Front cover for the palm of a five-finger robot hand. Datum: the heel's underside, in the middle of the shell's 77 width and 28 depth; x across, z up, the palm faces -y, in mm.

- It closes a shell 77 wide, which swells by 1.4 at +x from z = 30 to 64 and whose heel starts at x = -32. A sensor board lies flush with the shell's edge.
- It holds seven soft buttons on that board, each 12 in diameter and 7.2 tall, with a rim 14.4 x 1: (-21.5, 66), (2, 66), (2, 45), (2, 24), (24.5, 52), (28.5, 36), (24.5, 20).
- Pilot holes for 2.2 mm screws: (-34.2, 73.5), (-16.5, 53), (14.5, 36), (-29.3, 3.6), (34.5, 3), (37, 55.5).
- Fingers curl over its top edge, in lanes that split at x = -16.8, 1.2 and 19.2. In the middle of each lane they need it no higher than z = 79.5, 86.5, 75.5 and 62.5.
- The thumb swings through x < -8.3, z = 17.5 to 48.
- Behind the heel stands the frame of the thumb's swivel, 15 in diameter about an upright axis at x = -19.5, y = -7, from z = 1.5 to 17.5. It reaches 0.5 past the shell's edge.
- Fingers press objects against it.
- 50 a year.

The top and one side of this cover make way for moving digits, and 50 a year can't carry a mould, so I sinter it in PA12 as a plate 3 mm thick.

The top edge steps from finger to finger and is scalloped, so that each finger can curl past it. A notch at the side lets the thumb swing. The front edges are rounded 1.2 mm where objects rest.

The buttons come through 12.3 mm holes. Behind each hole a recess only 0.85 mm deep holds the 1 mm rim, so closing the cover squeezes it by 0.15 mm and clamps the button on its board without glue. The screw heads sink 1.8 mm, which leaves 1.2 mm of nylon under them and nothing to scratch the object. At (-29.3, 3.6) and (37, 55.5), though, round recesses would leave lips of only 0.45 and 0.65 mm at the cover's edge, and sintered PA12 needs at least 0.7 mm, so these two recesses run out through the edge. The heads still lie 0.6 and 0.8 mm inside it.

A shallow slit runs across part of the heel. Behind it a hollow of 0.9 mm clears the thumb's frame, so a slit 1.5 mm deep would leave only 0.6 mm of nylon between them, which is too thin as well. I cut it 1 mm deep, which leaves 1.1 mm.

The model, in build123d:

```python
"""Palm cover."""

from build123d import *

PAN_HEAD = {1.6: (3.2, 1.3), 2: (4, 1.6), 2.2: (4.2, 1.8)}  # ISO 7045, and the screw for plastics: head, height
SKIN_SQUEEZE = 0.15
PALM_W = 77
PALM_FRONT = -17
PALM_SEAM = -14
HEEL_X = -32
KNUCKLES = [(-25.8, 90), (-7.8, 97), (10.2, 86), (28.2, 73)]
LANE_W = 18.1
SCALLOP = 10.5
FRAME_R = 7.5
BUTTON_D = 12
BUTTON_RIM = (14.4, 1)
BUTTONS = [(-21.5, 66), (2, 66), (2, 45), (2, 24), (24.5, 52), (28.5, 36), (24.5, 20)]
PALM_SCREWS = [(-34.2, 73.5), (-16.5, 53), (14.5, 36), (-29.3, 3.6), (34.5, 3), (37, 55.5)]
PALM_SWELL, SCALLOP_HORN = (1.4, 26.5, 30, 64), (4.5, 7, 8)  # beside the little finger: height, from, full, to; the outer scallops' rise, run and radius
SWIVEL = (-19.5, -7, 9.5)
TURRET_Z = 17.7
NOTCH_X = -8.3
NOTCH_Z = 48
HEEL_SLIT = (-26.5, 9, 17, 2.6)
Y = Vector(0, 1, 0)
Z = Vector(0, 0, 1)
UPRIGHT = (Align.CENTER, Align.CENTER, Align.MIN)
CUT = Mode.SUBTRACT


def outline(*corners):
    """Draws a polygon through corners (u, v), or (u, v, radius) where one is rounded."""
    face = Face(Wire.make_polygon([c[:2] for c in corners]))
    for u, v, r in (c for c in corners if len(c) == 3):
        face = face.fillet_2d(r, [face.vertices().sort_by_distance((u, v, 0))[0]])
    add(face)


def at_y(y):
    """The sketch plane (x, z) at y; it extrudes toward -y."""
    return Plane.XZ.offset(-y)


def facing(point, way, across=None):
    return Location(Plane(origin=point, z_dir=way, x_dir=across))


def drilled(points, way, d, depth, mode=CUT):
    with Locations([facing(p, way) for p in points]):
        Cylinder(d / 2, depth, align=UPRIGHT, mode=mode)


side, thickness = PALM_W / 2, PALM_SEAM - PALM_FRONT
tops, (swell, start, full, _), (rise, run, r) = [z - SCALLOP for x, z in KNUCKLES], PALM_SWELL, SCALLOP_HORN
steps = [KNUCKLES[0][0] + LANE_W / 2, KNUCKLES[2][0] - LANE_W / 2, KNUCKLES[3][0] - LANE_W / 2]
with BuildPart() as cover:
    with BuildSketch(at_y(PALM_SEAM)):
        outline((HEEL_X, 0), (side, 0), (side, start, 4), (side + swell, full, 4), (side + swell, tops[3] + rise, 1.3), (side + swell - run, tops[3], r),
                (steps[2], tops[3], r), (steps[2], tops[2], 2), (steps[1], tops[2], r), (steps[1], tops[1], 2), (steps[0], tops[1], 2),
                (steps[0], tops[0], 4.5), (run - side, tops[0], r), (-side, tops[0] + rise, 1.3), (-side, NOTCH_Z, 3), (NOTCH_X, NOTCH_Z, 2), (NOTCH_X, TURRET_Z - 0.2, 0.5), (HEEL_X, TURRET_Z - 0.2, 2))
    extrude(amount=thickness, dir=-Y)
    fillet([e for e in cover.faces().sort_by(Axis.Y)[0].edges() if e.center().Z > 0.1], 1.2)
    with BuildSketch(at_y(PALM_FRONT)):
        with Locations(HEEL_SLIT[:2]):
            SlotOverall(*HEEL_SLIT[2:])
    extrude(amount=1, dir=Y, mode=CUT)  # leaves 1.1 over the hollow for the thumb's frame
    drilled([(SWIVEL[0], SWIVEL[1], 1.2)], Z, 2 * FRAME_R + 0.8, TURRET_Z)
    drilled([(x, PALM_SEAM, z) for x, z in BUTTONS], -Y, BUTTON_D + 0.3, thickness)
    drilled([(x, PALM_SEAM, z) for x, z in BUTTONS], -Y, BUTTON_RIM[0] + 0.5, BUTTON_RIM[1] - SKIN_SQUEEZE)
    drilled([(x, PALM_FRONT, z) for x, z in PALM_SCREWS], Y, 2.5, thickness)
    drilled([(x, PALM_FRONT, z) for x, z in PALM_SCREWS[:3] + PALM_SCREWS[4:5]], Y, 4.5, PAN_HEAD[2.2][1])
    with BuildSketch(at_y(PALM_FRONT)):  # the other two recesses run out through the edge, where a lip would be too thin
        for (x, z), way in ((PALM_SCREWS[3], -1), (PALM_SCREWS[5], 1)):
            with Locations((x + 3 * way, z)):
                SlotCenterToCenter(6, 4.5)
    extrude(amount=PAN_HEAD[2.2][1], dir=Y, mode=CUT)

result = cover.part
```
